Wanted: the outboard bearing for a hand-turned pinion shaft on a small dovetail slide. The datum is the side face of the slide's aluminium base.

1. The base has a reamed 8 mm hole, 15 mm deep from the datum, opening into the pinion's channel. The pinion, 7.3 mm over its teeth, is put in through this hole.
2. The part also stops the pinion endways. The pinion's end face lies 15.1 mm inside the datum.
3. The shaft is 4.96 mm in diameter and turns by hand.
4. The knob's hub begins 16.2 mm outside the datum; its rim lies 26 to 37 mm outside. Allow 30 N sideways on the rim.
5. An M3 set screw in the base, 7.5 mm inside the datum, can hold the part.
6. It is in plain sight, in a dry laboratory. 30 a year.

Since the pinion enters through the same hole, its bearing must go in after it and come out again for service. I make it a slip fit: a 7.97 mm seat, 15 mm long, held by the set screw. Its inner end finishes flush with the channel and leaves the pinion 0.1 mm.

Outside the base it steps up to 9 mm. That shoulder sets the depth against the side face. The 9 mm part runs 16 mm out and stops 0.2 mm short of the knob, so the shaft is carried right up to the hub.

With 30 N at the rim's middle, 32 mm out, the seat sees about 23 MPa even if the shaft carries nothing. Brass takes that easily and runs well on a steel shaft without a separate bush. Seat and 5 mm bore are finished in one chucking, so they are concentric. The visible outside is chromed; seat and bore are masked to keep their fits.

The part in build123d (millimetres):

```python
"""Sleeve. z runs outward along the shaft from the middle of the slide's base; the datum, the base's side face, is at z = 20."""

from build123d import *

LEAD_IN = 0.4  # chamfer on the outer edge of both ends
SLIDE_W = 40
CHANNEL_W = 10
SHAFT_D = 5
SLEEVE_D, SLEEVE_L, SLEEVE_SEAT = 9, 16, 8


def outline(points, plane=Plane.XY):
    with BuildSketch(plane) as sketch:
        with BuildLine():
            Polyline(*points, close=True)
        make_face()
    return sketch.sketch


def turned(profile):
    """Adds the profile, a list of (radius, z), turned about z."""
    revolve(outline(profile, Plane.XZ), Axis.Z)


SEAT_R = SLEEVE_SEAT / 2 - 0.015  # it slides into the base, and a set screw holds it
SLEEVE = [(SHAFT_D / 2, CHANNEL_W / 2), (SEAT_R - LEAD_IN, CHANNEL_W / 2), (SEAT_R, CHANNEL_W / 2 + LEAD_IN), (SEAT_R, SLIDE_W / 2), (SLEEVE_D / 2, SLIDE_W / 2),
          (SLEEVE_D / 2, SLIDE_W / 2 + SLEEVE_L - LEAD_IN), (SLEEVE_D / 2 - LEAD_IN, SLIDE_W / 2 + SLEEVE_L), (SHAFT_D / 2, SLIDE_W / 2 + SLEEVE_L)]

with BuildPart() as sleeve:
    turned(SLEEVE)

result = sleeve.part
```
